Three separate copper segments lie round a plastic hub and form a motor commutator of 4.40 mm outside diameter, and they need to be clamped to it near their soldered end without being joined electrically. The clamp is pushed on along the axis against the hub's 5.7 mm collar; from that collar's face, the brush springs begin 1.45 mm away, or 1.15 mm when the rotor slides back through its end play, and a ceramic ring of 6.6 mm bore surrounds the place. It spins at up to 6,000 rpm, sees soldering heat through the copper, and is needed 200,000 times a year.

A metal band would short the segments, and a thermoplastic one could creep or soften during soldering. Rolled phenolic fabric tube insulates, doesn't melt, and has its fibres running round the ring, where the clamping tension is. The ring is simply bored and parted from that tube.

The bore is 4.37 mm, 0.03 mm tight over the copper. A 0.2 mm chamfer at the leading end lets it start over the three loose segments.

The outside is 6.0 mm, which gives a wall of 0.8 mm and leaves 0.3 mm all round inside the ceramic ring. At 1 mm long, it stays 0.45 mm short of the brush springs, and still 0.15 mm when the rotor slides back.

The part in FreeCAD (millimetres):

```python
"""Commutator ring. z = 0 is the end toward the brush springs; the chamfered end, at z = RING_T, meets the hub's collar."""

import FreeCAD as App
import Part
from FreeCAD import Vector

COMMUTATOR_D = 4.4
RING_D, RING_T, RING_GRIP, RING_LEAD = 6, 1, 0.03, 0.2


def rim(part, z, d):
    """The round edges of that diameter about the axis, at that level."""
    return [e for e in part.Edges
            if isinstance(e.Curve, Part.Circle)
            and e.Curve.Center.distanceToPoint(Vector(0, 0, z)) < 1e-3
            and abs(e.Curve.Radius - d / 2) < 1e-3]


def plain_ring(d, bore, t):
    return Part.makeCylinder(d / 2, t).cut(Part.makeCylinder(bore / 2, t))


bore = COMMUTATOR_D - RING_GRIP
ring = plain_ring(RING_D, bore, RING_T)
ring = ring.makeChamfer(RING_LEAD, rim(ring, RING_T, bore))

result = ring
Part.show(result)
```
